The centre block of a robot's waist joint lets the upper body tilt ±18° fore and aft and ±28° sideways.

- Datum: the block's centre, where both axes cross.
- Lower lugs: inner faces at y = ±30. Upper lugs: inner faces at x = ±18. All four are 6 mm thick.
- In each lug a bush carries a 12 mm stub pin that ends in this block, with a 0.4 mm chamfer on its inner end. An M4 screw runs through the pin and stands 5.5 mm out of its inner end.
- Two leg cables, each 5.6 × 2.2 mm, pass vertically through the middle. A finished plug of 15 × 5.2 mm must pass beside the other cable.
- Worst load on one pin: an estimated 2.9 kN.
- 500 a year, indoors.

Both axes lie in one plane, so a flat block 20 mm deep is enough. It measures 35 × 59 mm, which leaves 0.5 mm to each lug.

The cables decide the middle. Plug and cable together need 15 × 7.4 mm, so I cut a slot of 9.5 × 24 mm, with room for a rubber lining. It runs along y, where the block is longer.

Each pin sits 6.5 mm deep in a 12 mm socket, with 4 mm of metal above and below. Between the chamfers at its two ends, 5.7 mm of that depth bears, at a mean of 2,900 / (12 × 5.7) = 42 MPa. But the load acts in the middle of the lug, 3.5 mm outside the block and 6.75 mm from the middle of the bearing length, so it also tilts the pin. That raises the pressure at the socket's mouth to 42 × (1 + 6 × 6.75 / 5.7) = 340 MPa. 7075-T6 yields at about 500 MPa, so the socket holds, even without the screw's help. Behind the two x sockets only 6.25 mm is left before the slot. The screws use 5.5 mm of it, so their ends stay clear of the cables. The other two threads are blind.

With so little thread length I want strong metal: 7075-T6, milled from a block.

CAD program (FreeCAD, mm):

```python
"""Waist cross."""

import math
import FreeCAD as App
import Part
from FreeCAD import Vector

PITCH = {2: 0.4, 2.5: 0.45, 3: 0.5, 4: 0.7, 5: 0.8}
LEAD_IN = 0.4
PIVOT_D = 12
PITCH_LUG_Y = 30
ROLL_LUG_X = 18
CROSS_HALF = 10
CROSS_SOCKET = 6.5
CROSS_WAY = (9.5, 24)
X = Vector(1, 0, 0)
Y = Vector(0, 1, 0)
Z = Vector(0, 0, 1)


def tan(degrees):
    return math.tan(math.radians(degrees))


def oblong(x, y, r, z0, z1):
    """A centred block from z0 to z1, x by y, with upright corners of radius r."""
    block = Part.makeBox(x, y, z1 - z0, Vector(-x / 2, -y / 2, z0))
    corners = [e for e in block.Edges if abs(e.CenterOfMass.z - (z0 + z1) / 2) < 1e-6]
    return block.makeFillet(r, corners)


def cones(spots, d0, z0, z1, angle):
    """A cone at each place, d0 across at z0 and widening by its angle up to z1; here it cuts the lead-ins."""
    return [Part.makeCone(d0 / 2, d0 / 2 + (z1 - z0) * tan(angle), z1 - z0, origin + way * z0, way)
            for origin, way in spots]


def drilled(spots, d, depth):
    return [Part.makeCylinder(d / 2, depth, origin - way * depth, way) for origin, way in spots]


def tapped(spots, m, depth):
    """Blind threads, with the tap drill's run-on below them."""
    return drilled(spots, m, depth) + drilled(spots, m - PITCH[m], depth + 2 * PITCH[m])


def seat(spots, d, depth):
    """A fitted bore with its lead-in."""
    return drilled(spots, d, depth) + cones(spots, d, -LEAD_IN, 0, 45)


# each end is a point and the way it faces
CROSS_ENDS = [(way * (reach - 0.5), way) for way, reach in (
    (Y, PITCH_LUG_Y), (Y * -1, PITCH_LUG_Y), (X, ROLL_LUG_X), (X * -1, ROLL_LUG_X))]


def cross_way(z0, z1):
    """The slot through the middle, long in y."""
    wide, long = CROSS_WAY
    r = wide / 2
    y = (long - wide) / 2
    outline = Part.Wire([
        Part.LineSegment(Vector(r, -y, z0), Vector(r, y, z0)).toShape(),
        Part.Arc(Vector(r, y, z0), Vector(0, y + r, z0), Vector(-r, y, z0)).toShape(),
        Part.LineSegment(Vector(-r, y, z0), Vector(-r, -y, z0)).toShape(),
        Part.Arc(Vector(-r, -y, z0), Vector(0, -y - r, z0), Vector(r, -y, z0)).toShape(),
    ])
    return Part.Face(outline).extrude(Z * (z1 - z0))


cross = oblong(2 * ROLL_LUG_X - 1, 2 * PITCH_LUG_Y - 1, 9, -CROSS_HALF, CROSS_HALF)
floors = [(origin - way * CROSS_SOCKET, way) for origin, way in CROSS_ENDS]
cuts = seat(CROSS_ENDS, PIVOT_D, CROSS_SOCKET)
cuts += tapped(floors[:2], 4, 7)
cuts += drilled(floors[2:], 4, ROLL_LUG_X - CROSS_SOCKET - 1)
cuts.append(cross_way(-CROSS_HALF, CROSS_HALF))
for tool in cuts:
    cross = cross.cut(tool)

result = cross.removeSplitter()
Part.show(result)
```
